Two large ball bearings carry a robot joint, and must be squeezed together with 3,000 N to take out their play. Parts vary, so each joint is measured first; this piece then makes up the difference.

It sits between a bearing's inner ring and the shoulder behind it. The seat is 94.02 mm in diameter, with a 93.4 mm relief next to the shoulder. The shoulder is 102 mm across and has two puller notches, 13 mm wide; the inner ring's back face runs from 95 to 103 mm. Nominal space is 0.5 mm, and steps of a few microns matter. It goes on before the ring is pressed home.

An outward pull of 3,920 N and a tilting moment of 882 N m on the joint may add to the squeeze. Nothing moves against it. Expect 3,000 a year, and do not plan on costly tooling.

What matters here is an even, exact thickness; the outline only has to fit. At 3,000 a year a die for a 102 mm ring is hard to justify, so the ring is laser-cut from hard spring-steel strip. Both faces are then ground to the thickness that the measured joint needs, nominally 0.5 mm.

The bore is 94.2 mm, which slips over the seat with 0.09 mm all round. In the relief the shim can sit 0.4 mm off centre, which does not change its thickness. The outside matches the shoulder at 102 mm, so the shim is backed nearly all round, except at the two notches.

Preload and pull, about 7 kN on roughly 900 mm², make 8 MPa. The tilt, if this ring alone took it, would add 882,000 / (π × 49² × 3.2), about 37 MPa. Hard strip takes both without bedding in.

The model, in CadQuery:

```python
"""Preload shim."""

import cadquery as cq

STRIP_T = 0.5  # nominal, after grinding; the strip starts thicker
MAIN_BORE = 94
PLATE_D = 102
SHIM_PLAY = 0.1
MAIN_SHIM_BORE = MAIN_BORE + 2 * SHIM_PLAY
outer = PLATE_D
bore = MAIN_SHIM_BORE

result = (
    cq.Workplane("XY")
    .circle(outer / 2)
    .circle(bore / 2)
    .extrude(STRIP_T)
)
```
